The right front arm of a drone folds rearward by 119°. This part joins its fold to the body. 15,000 a year, used outdoors. Datum: the tube's axis at the fold; x outward, y forward, z up, in mm.

1. Frame: seats tapped M3 at x −68 and −82, y ±13.5, facing down at z 2.5.
2. Body skin ends at x −47. Meet it flush at (y, z) corners (15.8, −13.5), (−18.2, −13.5), (−23, 20.6), (16.4, 20.6).
3. Hinge: a 5 mm pin 20.5 from the axis, rearward and 12° up. The arm's knuckle with its springs is 15.2 long. At 119° its heel must stop on a flat of this part, 14.6 from the axis on the pin's side, between x −6.5 and −2.5.
4. The arm's fitting fills the rear half of the joint from x 0 to 28. Its inner shell, radius 11.6 at x 3 and 11.9 at x 28, needs a bed in the front half.
5. A collar clamps both halves on a cone, radius 16.2 at x 9 and 15.1 at x 27.
6. Leads pass inside, through a 14 mm grommet at the inner end.
7. Lift: 50 N at x 304.

Lift is the governing load. At the bolted neck it makes 50 x 367 = 18.4 N m. The neck's section modulus is about 600 mm³ after the lead bore, so the stress is near 30 MPa, a fifth of A380's yield. The inner pair of bolts pulls about 660 N each, through ears 5 mm thick.

A casting can go from the narrow neck to the wide, skewed outline at the body in one piece. Four cored pockets leave a cross of ribs, the wall round the bore and a skin of about 2 mm. The skin thins to about 1.5 mm at the upper rear corner by the body, where the outline flares most; die-cast A380 still fills that.

Outside the body, the front half of a tube remains. Its trough, drafted 0.6 degrees, beds the fitting's shell, so lift crosses from metal to metal. Its cone stands 0.03 mm proud, and the collar grips it first. Two lugs hold the pin, whose hole is reamed after casting.

CAD program (CadQuery, mm):

```python
"""Front root right."""

import math
import cadquery as cq

FRONT_ARM = dict(seam=-47, bolts=(-68, -82), flare=[(-15.8, -13.5), (18.2, -13.5), (23, 20.6), (-16.4, 20.6)])
HINGE_ROLL = 12
PIN_Y = 20.5
PIN_D = 5
EAR_Y = 13.5
EAR_HALF = 2.5
BOX_PARTING = 37
ROOT_END, ROOT_SQUARE, ROOT_ROUND, ROOT_SKIN, ROOT_LAP, ROOT_STATIONS = -18, 30, 4, 2.2, 0.02, (0, 0.5, 1)
LOCK_ANGLE = 3.5
TROUGH_D = 23.2
TROUGH_DRAFT = 0.6
HEEL_SEAT = 14.6
STUB_D = 29.5
TONGUE = 28
LUG_IN = 7.6
LUG_OUT = 12.5


def both_sides(half):
    return [*half, *[(-x, *rest) for x, *rest in reversed(half)]]


def outline(points, radius=0):
    sketch = cq.Sketch().polygon([*points, points[0]])
    return sketch.vertices().fillet(radius) if radius else sketch


def lofted(sections, radius=0, ruled=False):
    """Lofts through sections of (x, points), the points being (y, z)."""
    sketches = [outline(points, radius).moved(cq.Location((0, 0, x))) for x, points in sections]
    return cq.Workplane("YZ").placeSketch(*sketches).loft(ruled=ruled)


def turned(profile, angle=0):
    """Revolves a profile of (radius, x) about x."""
    return (
        cq.Workplane("XZ")
        .polyline(profile)
        .close()
        .revolve(360, (0, 0, 0), (0, 1, 0))
        .rotate((0, 0, 0), (0, 0, 1), angle)
        .rotate((0, 0, 0), (0, 1, 0), 90)
    )


def hinge_roll(body):
    """Turns +y to the hinge pin."""
    return body.rotate((0, 0, 0), (1, 0, 0), HINGE_ROLL)


def root_bolts(arm):
    return [(x, y) for x in arm["bolts"] for y in (-EAR_Y, EAR_Y)]


def lock_taper(x, proud=0):
    """A point (radius, x) of the cone on which the collar wedges both half tubes together. The root's half stands proud, and is gripped first."""
    return STUB_D / 2 + 0.35 + proud + (TONGUE - 1 - x) * math.tan(math.radians(LOCK_ANGLE)), x


def trough(x):
    """A point (radius, x) of the root's bore, in which the fitting's inner shell beds."""
    return TROUGH_D / 2 + x * math.tan(math.radians(TROUGH_DRAFT)), x


def root_section(arm, share):
    """Where a root's section lies, so far from its square end toward the body, and its four corners."""
    half = ROOT_SQUARE / 2
    square = [(-half, -half), (half, -half), (half, half), (-half, half)]
    corners = [(y + (flared_y - y) * share ** 2, z + (flared_z - z) * share) for (y, z), (flared_y, flared_z) in zip(square, arm["flare"])]
    return ROOT_END + ROOT_LAP + share * (arm["seam"] - ROOT_END - 2 * ROOT_LAP), corners


def root_hollow(arm, share):
    """A section of the room inside a root's skin, which narrows all the way from the seam."""
    x, corners = root_section(arm, share)
    within = lambda skin, flared: math.copysign(min(abs(skin), abs(flared)) - ROOT_SKIN - 0.6 * (1 - share), skin)
    return x, [tuple(map(within, corner, flared)) for corner, flared in zip(corners, arm["flare"])]


def root_pockets():
    """A root's four corner pockets, between the wall of its bore and a cross of ribs."""
    return (
        cq.Sketch()
        .rect(50, 50)
        .rect(25.8, 25.8, angle=45, mode="s")
        .rect(60, 6.4, mode="s")
        .rect(4, 60, mode="s")
    )


def arm_root(arm):
    """Bolts under the frame and flares into the body's skin; its half tube and the fitting's make a whole one inside the collar."""
    inner, seam = arm["bolts"][1] - 5, arm["seam"]
    neck = both_sides([(5.5, -9), (8, -6), (9.5, 0), (8, 6), (5.5, 9)])

    pockets = lofted([root_hollow(arm, share) for share in ROOT_STATIONS], 1.5).intersect(
        cq.Workplane("YZ", origin=(seam - 0.1, 0, 0))
        .placeSketch(root_pockets())
        .extrude(ROOT_END - 4 - (seam - 0.1), taper=1)
    )

    ends = [(seam, 0), (seam + 0.45, -32), (ROOT_END - 0.9, -32), (ROOT_END, 0), (ROOT_END - 0.9, 32), (seam + 0.45, 32)]
    between = (
        cq.Workplane("XZ")
        .polyline(ends)
        .close()
        .extrude(40, both=True)
        .rotate((0, 0, 0), (1, 0, 0), BOX_PARTING)
    )
    root = lofted([root_section(arm, share) for share in ROOT_STATIONS], ROOT_ROUND).intersect(between).cut(pockets)

    swell = ((inner, 1), (arm["bolts"][0] + 5, 1), (seam + 1, 1.2))
    root = root.union(lofted([(x, [(y * grown, z * grown) for y, z in neck]) for x, grown in swell], ruled=True))

    ears = (
        cq.Workplane("XY")
        .pushPoints([(x, 0) for x in arm["bolts"]])
        .slot2D(2 * EAR_Y + 8, 8, 90)
        .extrude(EAR_HALF, taper=HINGE_ROLL + 2)
        .mirror("XY", union=True)
    )
    root = root.union(ears)

    tube = [(0, -20), (14.2, -20), (14.2, -9), (16.3, -6), *(lock_taper(x, 0.03) for x in (9, TONGUE - 1)), (14.4, TONGUE), (0, TONGUE)]
    root = root.union(turned(tube, 30))
    root = root.cut(hinge_roll(cq.Workplane("XY", origin=(-0.2, 0, 0)).box(30.2, 20, 40, centered=(False, False, True))))
    # clears the knuckle, and stops its heel
    root = root.cut(hinge_roll(cq.Workplane("XY", origin=(-10, HEEL_SEAT, 0)).box(10, 20 - HEEL_SEAT, 18, centered=(False, False, True))))

    lugs = (
        cq.Workplane("XY")
        .center(-11 / 2, (PIN_Y + 8) / 2)
        .slot2D(math.dist((0, PIN_Y), (-11, 8)) + 10, 10, math.degrees(math.atan2(PIN_Y - 8, 11)))
        .extrude(LUG_OUT, both=True)
        .cut(cq.Workplane("XY").box(60, 60, 2 * LUG_IN))
    )
    root = root.union(hinge_roll(lugs))

    bore = [(0, inner), (7, inner), (6.4, seam + 2), (11.1, seam + 5), trough(-2), trough(TONGUE), (0, TONGUE)]
    root = root.cut(turned(bore))

    pin = cq.Workplane("XY").center(0, PIN_Y).circle(PIN_D / 2).extrude(LUG_OUT, both=True)
    bolts = cq.Workplane("XY").pushPoints(root_bolts(arm)).circle(3.4 / 2).extrude(EAR_HALF, both=True)
    return root.cut(hinge_roll(pin)).cut(bolts)


result = arm_root(FRONT_ARM).mirror("XZ")
```
